This piece hangs a gearmotor on the side beam of a tracked underwater chassis. From the drive axis, the gearmotor offers a 140 mm pilot, 6 mm high, and six M10 bolts on a 160 mm circle, the first 30 degrees off the beam's line. The beam, 50 mm square and level with the axis, ends 160 mm away and takes M16 bolts at 177.5 and 292.5 mm. A 40 mm square crossbeam, welded to the same beam face, stands in the way at 227.5 mm. Track guide teeth pass 111 mm from the axis, and their upper run sags 15 mm at a point 337.5 mm along. A gusset standing on the beam meets this piece at 167.5 mm. Loads at the axis are 1,450 N upward, 3.0 kN toward the beam and 323 N·m. The bracket must lift off for service. Silty water; 240 a year.

Everything lies in one plane against the beam's face, so a flat plate does the job: 10 mm S235, laser-cut, with the pilot bore machined to 140 mm and given a lead-in.

The crossbeam would block a plain plate. A notch 52 mm wide, open at the bottom, lets the plate drop over it with 6 mm to spare on each side and above. The notch is also the weak place. The track pulls in line with the bolts, mostly on the nearer one; the step and the torque make 1,450 × 0.1775 + 323 = 580 N·m about the nearer bolt, which is 5 kN on bolts 115 mm apart. At the notch's edge that bends a strip 53 mm high by 5 kN × 91 mm, about 100 MPa.

Round the axis the edge has a 100 mm radius, 11 mm inside the guide teeth. The top edge then falls by 6 degrees toward the beam, which keeps 10 mm clear of the sagging run.

CAD program (CadQuery, mm):

```python
"""Motor plate."""

import math
import cadquery as cq

LEAD = -1
CLEAR = {4: 4.5, 6: 6.6, 8: 9, 10: 11, 12: 13.5, 16: 17.5}  # clearance holes
PITCH = 54
LINKS = 41
TEETH = 16
WHEEL_X = (LINKS - TEETH) * PITCH / 4
BEAM = 50
CROSS_X = 110
PLATE_T = 10
PLATE_R, PLATE_TAIL, PLATE_SHOULDER, PLATE_RISE, NOTCH = 100, 20, 95, 22, 52  # the lower edge, which rises at that angle straight to the notch
PLATE_SLOPE = 6  # the top edge falls away: the guide teeth of the top run clear it by 10 or more at the set 15 of sag, and meet it only at 37
BRACKET_BOLT_X = (45, 160)
PILOT_D = 140
FLANGE_PCD = 160
FLANGE_BOLTS = 6
TIE_ANGLE = 30


def polar(radius, angle):
    return radius * math.cos(math.radians(angle)), radius * math.sin(math.radians(angle))


PLATE_CROWN = PLATE_R * math.tan(math.radians(45 + PLATE_SLOPE / 2))
PLATE_TOP = PLATE_CROWN - (WHEEL_X + PLATE_R - PLATE_SHOULDER) * math.tan(math.radians(PLATE_SLOPE))
PLATE_KEEL = -PLATE_R * math.tan(math.radians(45 + PLATE_RISE / 2))
PLATE_BOTTOM = PLATE_KEEL + (WHEEL_X + PLATE_R - CROSS_X - NOTCH / 2) * math.tan(math.radians(PLATE_RISE))
# corners (x, y, radius), from the top edge round the tail to the lower edge
PLATE_CORNERS = [(x - WHEEL_X, y, radius) for x, y, radius in [
    (PLATE_SHOULDER, PLATE_TOP, 20), (PLATE_TAIL, BEAM / 2, 20),
    (PLATE_TAIL, -BEAM / 2, 6), (CROSS_X - NOTCH / 2, -BEAM / 2, 3),
    (CROSS_X - NOTCH / 2, NOTCH / 2, 6), (CROSS_X + NOTCH / 2, NOTCH / 2, 6),
    (CROSS_X + NOTCH / 2, PLATE_BOTTOM, 12)]]
BRACKET_HOLES = [(x - WHEEL_X, 0) for x in BRACKET_BOLT_X]

# the round end is tangent to the top and lower edges
arc_top = polar(PLATE_R, 90 + PLATE_SLOPE)
arc_bottom = polar(PLATE_R, -90 - PLATE_RISE)

outline = cq.Workplane("XY").moveTo(*arc_top)
for x, y, radius in PLATE_CORNERS:
    outline = outline.lineTo(x, y)
plate = outline.lineTo(*arc_bottom).threePointArc((PLATE_R, 0), arc_top).close().extrude(PLATE_T)

for x, y, radius in PLATE_CORNERS:
    plate = plate.edges("|Z").edges(cq.selectors.NearestToPointSelector((x, y, PLATE_T / 2))).fillet(radius)

# pilot bore with its lead-in on the underside
plate = (
    plate.faces(">Z").workplane(origin=(0, 0, 0))
    .hole(PILOT_D)
    .faces("<Z").edges(cq.selectors.NearestToPointSelector((0, 0, 0)))
    .chamfer(-LEAD)
)

# flange and bracket bolts
result = (
    plate.faces(">Z").workplane(origin=(0, 0, 0))
    .polarArray(FLANGE_PCD / 2, TIE_ANGLE, 360, FLANGE_BOLTS)
    .hole(CLEAR[10])
    .faces(">Z").workplane(origin=(0, 0, 0))
    .pushPoints(BRACKET_HOLES)
    .hole(CLEAR[16])
)
```
